This part carries a robot joint's motor in a housing with a 110.04 mm seat, 4 mm deep, and a 92.4 mm bore behind, and a bearing plate, centred by an 86.05 mm spigot that is pressed 2.5 mm into the cartridge, and a gear unit are clamped on its front face, the datum, by twelve M4 on a 102 mm circle with a 3 mm dowel, passing 217 N m. Going back, it holds an 85 mm stator (laminations from 7.5 to 24.5 mm, windings 3.5 mm beyond), a 37 mm bearing from 28.5 to 35.5 mm pressed forward with 220 N by a 2 mm wave washer behind a shim (drawn 0.5 mm; chosen at assembly from 0.3 to 0.9 mm, in steps of 0.1 mm, to leave the shaft 0.1 to 0.2 mm from its stop), a 64 mm brake on three M3 (56 mm circle) at 39 mm, and an end plate on four M3 pillars at 67.3 mm (79 mm circle; 60, 135, 225, 300°), and a cover's M2.5 side pillar at 24 mm. An encoder ring on the shaft runs 0.5 mm from its reader and must never touch it; leads come out, and a circuit board's heat goes in.

Bearing, stator and brake must share one axis, so they sit in bores turned in one piece. 6061 bar cuts well and carries the board's heat into the housing.

The 110 mm front flange is 4 mm thick and lies in the clamped stack. The barrel behind it is 92 mm. The stator rests with its laminations on a 1 mm shoulder, and the floor leaves 1 mm of air behind the windings.

A 10 mm wall separates motor and brake and holds the bearing. The washer lies in a recess there, and the recess's edge is a stop for the shaft: at most 0.2 mm of travel, so the encoder keeps 0.3 mm.

Behind the wall, one 64.04 mm bore centres brake, reader and end plate. I mill this skirt into four legs, 16 mm wide. The pillars screw into their ends and the leads leave between them. The motor's leads pass the wall through an 8 mm hole.

The model, in build123d:

```python
"""Large motor cartridge. z = 0 is the brake's seat; the front face, the brief's datum, lies at z = 39, and the brief's depths run from there toward -z. Angles count from the dowel, on +x."""

from math import acos, copysign, cos, radians, sin, tan
from build123d import *

SIDE_STUD = 3
PILOT_PLAY = 0.02
SEAM_PLAY = 0.02
BOND_PLAY = 0.02
SHEET, BOARD, SLIDE_RING, TUBE_COLLAR = 1.52, 1.6, 0.5, 1.5
TONGUE_BEND = 1.6
TONGUE_NECK = 3
SHIM = 0.5
END_FLOAT = 0.2
STACK_LEDGE, WINDING_GAP = 1, 1  # the cartridge's shoulder under the stator's laminations, and the air round the end turns
ENCODER_RING = 4
AIR_GAP = 0.5
RING_ROOM = 0.5
TAIL_WIDTH = 4
BOARD_GAP = 3
EAR = 2.8
STUD = 10
PIN_GRIP = 0.02
PILLAR_ANGLES = (60, 135, 225, 300)
BRAKE_ANGLES = (0, 120, 240)
PITCH = {2: 0.4, 2.5: 0.45, 3: 0.5, 4: 0.7, 6: 1, 8: 1.25}
TAP_DRILL = {2.5: 2.05, 3: 2.5, 4: 3.3, 6: 5, 8: 6.8}
CLEARANCE = {2.5: 2.9, 3: 3.4, 4: 4.5, 6: 6.6, 8: 9}


class Large:
    """Base, shoulder and elbow joint. z runs along the motor toward the output, x along the branch."""
    name = "Large"
    r, front, side, band = 60, 70, 70, 7.5
    cut, slope = -20, 42
    cap_r, cap_end, cap_edge, cap_fullness = 54, -65, 21, 3
    cap_screw_z = 15
    collar_r, collar_length, socket_r, throat_r, floor = 56.5, 10, 52.5, 46, 5
    screw, seam_screws, seam_screw_length = 3, 16, 10
    shoulder, ring_back = 35, 24
    gear_size, ratio, gear_r, gear_back, hat, gear_seat, gear_top, gear_face = 25, 121, 55, 42, 3.5, 63, 64, 73
    race_r, spline_r, cup_r, cam_width = 43.5, 42.5, 31.5, 13
    gear_screw, gear_screws, gear_circle_r, gear_screw_length, gear_pin, gear_pin_length = 4, 12, 51, 40, 3, 12
    flange_top, flange_seat, flange_circle_r, flange_screws, flange_screw_length = 82, 77.5, 38.5, 16, 20
    o_ring, cord, groove_width, groove_depth = 66, 1.5, 2.381, 1.18
    nose_r, hub_press, side_pillar = 11, 0.022, 10
    washer_width, washer_solid, washer_fitted, washer_free, preload = 3, 0.9, 2, 4.2, 220  # more newtons than the wave generator's 175 of thrust at peak torque
    plate_back, plate_boss_r, seal_r, seal_width = 39, 22, 16, 4
    barrel_r, barrel_back, lead_r, lead_hole, leg, end_wall = 46, 0, 37, 8, 16, 3
    stator_r, stator_back, stator_front, gap_r, winding = 42.5, 11, 35, 27.5, 3.5
    bearing, shaft_r, inner_ring_r, bearing_r, bearing_width = 6805, 12.5, 14.4, 18.5, 7
    rear_bearing, front_bearing, rotor_seat_r, shaft_bore_r, tube_r, tube_bore_r = 3.5, 37, 17, 10, 9.5, 7.5
    brake_r, brake_back, brake_circle_r, brake_screw_length = 32, -13.5, 28, 16
    encoder_r, tail_bearing, tail_r, tail_bearing_r = 19, 6703, 8.5, 11.5
    pillar_r, pillar_flats, plate_pillar, cap_pillar = 39.5, 5.5, 12, 18
    board_r, board_hole_r, board_flat, notch_r = 45, 8, 36, 40
    bus_amps, brake_watts, plate_hub_r, mouth, tie_r = 15, 6, 10, 3, 30
    watts, motor_torque, brake_torque, rated, peak = 570, 1.5, 1.5, 120, 217
    grams = dict(stator=440, rotor=175, brake=240, hub=40, flexspline=130, outer=490, inner=330, spline=170, cam=190, ring=24)


class Small:
    """The three wrist joints, laid out like the large one."""
    name = "Small"
    r, front, side, band = 40, 57, 47, 6.5
    cut, slope = -4, 44.5
    cap_r, cap_end, cap_edge, cap_fullness = 37, -47, 20, 2.7
    cap_screw_z = 20
    collar_r, collar_length, socket_r, throat_r, floor = 37, 8, 34, 27.5, 4
    screw, seam_screws, seam_screw_length = 2.5, 12, 8
    shoulder, ring_back = 36, 28
    gear_size, ratio, gear_r, gear_back, hat, gear_seat, gear_top, gear_face = 14, 101, 35, 41, 3, 52, 55, 61
    race_r, spline_r, cup_r, cam_width = 25.5, 25, 18, 8
    gear_screw, gear_screws, gear_circle_r, gear_screw_length, gear_pin, gear_pin_length = 3, 8, 32, 25, 2.5, 10
    flange_top, flange_seat, flange_circle_r, flange_screws, flange_screw_length = 68, 64.5, 22, 8, 16
    o_ring, cord, groove_width, groove_depth = 37, 0.8, 1.191, 0.63
    nose_r, hub_press, side_pillar = 7.5, 0.019, 8
    washer_width, washer_solid, washer_fitted, washer_free, preload = 2.5, 0.35, 1.4, 2.7, 80  # against 52 N of thrust
    plate_back, plate_boss_r, seal_r, seal_width = 39, 15.5, 11.5, 3
    barrel_r, barrel_back, lead_r, lead_hole, leg, end_wall = 28.5, 10, 21, 5, 8, 2.4
    stator_r, stator_back, stator_front, gap_r, winding = 25, 18, 35, 15.5, 2.5
    bearing, shaft_r, inner_ring_r, bearing_r, bearing_width = 6803, 8.5, 9.95, 13, 5
    rear_bearing, front_bearing, rotor_seat_r, shaft_bore_r, tube_r, tube_bore_r = 13, 37, 11, 6.5, 6, 5
    brake_r, brake_back, brake_circle_r, brake_screw_length = 21, -2, 17.5, 14
    encoder_r, tail_bearing, tail_r, tail_bearing_r = 13, 6701, 6, 9
    pillar_r, pillar_flats, plate_pillar, cap_pillar = 24.5, 4.5, 12, 14
    board_r, board_hole_r, board_flat, notch_r = 32, 5, 24, 29.5
    bus_amps, brake_watts, plate_hub_r, mouth, tie_r = 6.3, 5, 7.5, 2.5, 21
    watts, motor_torque, brake_torque, rated, peak = 100, 0.32, 0.4, 14, 36
    grams = dict(stator=115, rotor=32, brake=95, hub=15, flexspline=40, outer=140, inner=80, spline=40, cam=45, ring=11)


for size in (Large, Small):
    size.band_back = size.front + SLIDE_RING
    size.next_face = size.band_back + size.band
    size.offset = size.next_face + size.side
    size.seam_z = (size.front + size.next_face) / 2
    size.collar_end = size.next_face - size.collar_length
    size.lip_r, size.lip_floor = size.collar_r + 0.5, size.collar_end - 0.5
    size.spigot_r = size.socket_r - SEAM_PLAY
    size.skirt = size.gear_face - 4
    size.nose_seat_r, size.nose_floor, size.flange_hub = size.nose_r + 3, size.gear_face + size.seal_width, size.flange_top + size.seal_width
    size.groove_r = (size.o_ring + size.cord) / 2
    size.shim_back = size.rear_bearing - SHIM
    size.shaft_stop, size.washer_seat = size.shim_back - END_FLOAT, size.shim_back - size.washer_fitted
    size.washer_seat_r, size.washer_throat_r = size.bearing_r - 1, size.bearing_r - 3
    size.stack_back, size.stack_front, size.motor_floor = size.stator_back + size.winding, size.stator_front - size.winding, size.stator_back - WINDING_GAP
    size.tube_end = size.flange_hub + TUBE_COLLAR
    size.pin_r, size.link_bore_r = size.socket_r - 2.8, size.socket_r - 7
    size.register_r, size.register_top = size.gear_circle_r - size.gear_screw, size.gear_back + size.hat - 1.5
    size.plate_seat_r, size.gear_pin_back = size.stator_r + 0.5, size.shoulder - 3
    size.side_pad = size.barrel_r + size.side_pillar
    size.hub_r = size.shaft_r - 0.5
    size.cam_front = size.gear_face - 1.5
    size.cam_back = size.cam_front - size.cam_width
    size.motor_ring = size.brake_back - RING_ROOM - ENCODER_RING
    size.reader = size.motor_ring - AIR_GAP - BOARD
    size.output_ring = size.reader - AIR_GAP - ENCODER_RING
    size.end_plate = size.output_ring - RING_ROOM
    size.end_boss_r, size.end_boss, size.ear_r = size.tail_bearing_r + 1.5, size.end_plate - TAIL_WIDTH - 0.8, size.pillar_r + size.screw + 1
    size.board_z = size.end_plate - size.end_wall - BOARD_GAP
    size.leg_end = size.board_z + EAR
    size.board_top = size.board_z - BOARD
    size.cable_plate = size.board_top - size.plate_pillar - SHEET
    size.anchor = size.cable_plate - TONGUE_BEND - TONGUE_NECK / 2
    size.cap_seat = size.board_top - size.cap_pillar
DOWN = (Align.CENTER, Align.CENTER, Align.MAX)
FLIP = Rot(180, 0, 0)


def path(corners):
    """Corners (u, v), (u, v, chamfer) or (u, v, -radius) as points (u, v, radius of the arc that ends there)."""
    points = []
    for k, (u, v, *edge) in enumerate(corners):
        if not edge:
            points.append((u, v, 0))
            continue
        corner = Vector(u, v)
        back, on = ((Vector(*corners[i % len(corners)][:2]) - corner).normalized() for i in (k - 1, k + 1))
        run = edge[0] if edge[0] > 0 else -edge[0] / tan(acos(back.dot(on)) / 2)
        a, b = corner + back * run, corner + on * run
        points += [(a.X, a.Y, 0), (b.X, b.Y, 0 if edge[0] > 0 else copysign(edge[0], on.cross(back).Z))]
    return points


def sketch(corners, plane=Plane.XZ):
    points = path(corners)
    with BuildSketch(plane) as section:
        with BuildLine():
            for a, b in zip(points, points[1:] + points[:1]):
                RadiusArc(a[:2], b[:2], -b[2]) if b[2] else Line(a[:2], b[:2])
        make_face()
    return section.sketch


def turned(outside, inside):
    return sketch(outside + inside[::-1])


def polar(r, angle):
    return r * cos(radians(angle)), r * sin(radians(angle))


def spaced(count):
    return [(k + 0.5) * 360 / count for k in range(count)]


def axial(r, angles, z, turn=Location()):
    return [Pos(*polar(r, a), z) * turn for a in angles]


def radial(r, angles, z):
    return [Rot(0, 0, a) * Pos(r, 0, z) * Rot(0, 90, 0) for a in angles]


def holes(places, d, depth):
    with Locations(*places):
        Cylinder(d / 2, depth, align=DOWN, mode=Mode.SUBTRACT)


def blind_threads(places, m, depth):
    holes(places, m, depth)
    holes(places, TAP_DRILL[m], depth + 2 * PITCH[m])


def windows(s, inner, z0, z1):
    """Opens a skirt between the four legs or ears that the board's pillars screw down."""
    with BuildSketch(Plane.XY.offset(z0)) as gaps:
        Circle(s.barrel_r + 1)
        Circle(inner, mode=Mode.SUBTRACT)
        for angle in PILLAR_ANGLES:
            Rectangle(2 * s.barrel_r, s.leg, rotation=angle, align=(Align.MIN, Align.CENTER), mode=Mode.SUBTRACT)
    extrude(gaps.sketch, z1 - z0, mode=Mode.SUBTRACT)


def gear_holes(s, z, depth, pin_fit):
    """The reducer screws' holes, and that of the dowel which clocks housing, cartridge, bearing plate and reducer."""
    holes(axial(s.gear_circle_r, spaced(s.gear_screws), z), CLEARANCE[s.gear_screw], depth)
    holes(axial(s.gear_circle_r, [0], z), s.gear_pin + pin_fit, depth)


LEG_THREAD = STUD - BOARD - EAR + 0.9


def cartridge_profile(s):
    """One bore at the rear centres brake, encoder reader and end plate. The step round the wave washer stops the shaft before its encoder ring can reach the reader.
    The stator seats on its laminations."""
    rear, throat, ledge, step = s.brake_r + PILOT_PLAY, s.washer_throat_r, s.stator_r - STACK_LEDGE, s.front_bearing - 1
    outside = [(s.barrel_r, s.leg_end, 0.5), (s.barrel_r, s.shoulder), (s.gear_r, s.shoulder, 0.4), (s.gear_r, s.plate_back, 0.3)]
    inside = [(rear, s.leg_end, 0.5), (rear, s.barrel_back), (throat, s.barrel_back), (throat, s.washer_seat), (s.washer_seat_r, s.washer_seat),
              (s.washer_seat_r, s.shaft_stop), (s.bearing_r, s.shaft_stop), (s.bearing_r, s.motor_floor, 0.3),
              (ledge, s.motor_floor), (ledge, s.stack_back), (s.stator_r + BOND_PLAY, s.stack_back), (s.stator_r + BOND_PLAY, step - 1),
              (s.plate_seat_r, step), (s.plate_seat_r, s.plate_back, 0.3)]
    return outside, inside


s = Large

wall = s.motor_floor - s.barrel_back
with BuildPart() as cartridge:
    revolve(turned(*cartridge_profile(s)), Axis.Z)
    windows(s, s.brake_r - 1, s.leg_end, s.barrel_back)
    gear_holes(s, s.plate_back, s.plate_back - s.shoulder, -PIN_GRIP)
    holes(axial(s.brake_circle_r, BRAKE_ANGLES, s.barrel_back, FLIP), s.screw, wall)
    holes(axial(s.lead_r, [180], s.barrel_back, FLIP), s.lead_hole, wall)
    blind_threads(axial(s.pillar_r, PILLAR_ANGLES, s.leg_end, FLIP), s.screw, LEG_THREAD)
    holes(radial(s.barrel_r, [180], s.cap_screw_z), 2.5, SIDE_STUD + 2)

result = cartridge.part
```
